- A removable corner cover meets the fixed top skin of a machine's side housing. This part backs the seam and receives the cover's screws.
- Sizes from the machine's middle (x), front face (y) and floor (z), right side; the left is its mirror image.
- Both skins are 1.5 thick, with undersides at z = 1093.5. The fixed skin ends at y = 1560; the cover starts at 1560.5.
- Two M4 screws come down through the cover at (1016, 1575) and (1160, 1665).
- An inner wall stands at x = 891.5; a door rail's back is at x = 1183.5.
- With the cover off, a fitter reaches down to mirrors between x = 1020 and 1135, behind y = 1600; these stand in the left housing only.
- Load: screw clamping and a hand leaning on the cover.
- Needed: 600 a year.

One screw lies close to the seam, the other 105 mm behind it near the outer wall, and the space between must stay open for the fitter. That leads to an L.

The long limb runs across the housing from the wall to 2 mm short of the rail, 290 mm, and reaches 30 mm to each side of the seam, so it backs both skins. The short limb is 43 mm wide and follows the outer edge back to y = 1685, 20 mm past the second screw.

It is laser-cut from 2 mm DC01 and has no bends. The screws go into M4 clinch nuts pressed into 5.4 mm holes from below, since 2 mm of sheet holds too few threads. A flat plate can be turned over, so the same part fits left and right. It is welded to the wall and the fixed skin, then powder-coated with the cabinet.

A plate that filled the 292 mm between wall and rail exactly would leave nothing for the error of a welded cabinet, and where the gap came out narrow it would not go in. So the outer edge, which is not welded, stands back 2 mm from the rail, at x = 1181.5.

The part in build123d (millimetres):

```python
"""Lap plate, as it lies on the right. x and y are the machine's; z = 0 is the middle of its thickness, 1092.5 above the floor."""

from build123d import *

CLINCH = {3: (4.2, 6.3, 1.5), 4: (5.4, 7.9, 2), 5: (6.4, 8.7, 2), 6: (8.7, 11, 4)}  # nuts for sheet: hole, body, height
RIVET_NUT = {4: (6.1, 9.5, 4.5), 5: (7.1, 11, 5.5)}
CLINCH_HOLE, RIVET_HOLE = ({m: size[0] for m, size in nut.items()} for nut in (CLINCH, RIVET_NUT))
HALF_W = 1205
SIDE_IN = 890
SKIN = 1.5
STOUT = 2
SEAM_Y = 1560
COVER_SCREWS = ((1016, 1575), (1160, 1665))
DOOR_DEEP = 20
BAY_X = HALF_W - DOOR_DEEP - SKIN  # back of the door rails
RAIL_GAP = 2  # from the plate's outer edge to the rail, for the error of a welded cabinet


def outline(*corners):
    """A sketch through corners (u, v); a third number rounds that corner."""
    with BuildSketch() as sketch:
        Polygon(*[c[:2] for c in corners], align=None)
        for c in corners:
            if len(c) > 2:
                fillet(sketch.vertices().sort_by_distance((c[0], c[1], 0))[0], c[2])
    return sketch.sketch


def holes(points, d):
    """Round holes in a sketch."""
    with Locations(*points):
        Circle(d / 2, mode=Mode.SUBTRACT)


inner, outer, y = SIDE_IN + SKIN, BAY_X - RAIL_GAP, SEAM_Y
with BuildPart() as plate:
    with BuildSketch():
        add(outline((inner, y - 30), (outer, y - 30), (outer, y + 125, 3), (outer - 43, y + 125, 3), (outer - 43, y + 30, 5), (inner, y + 30)))
        holes(COVER_SCREWS, CLINCH_HOLE[4])
    extrude(amount=STOUT / 2, both=True)

result = plate.part
```
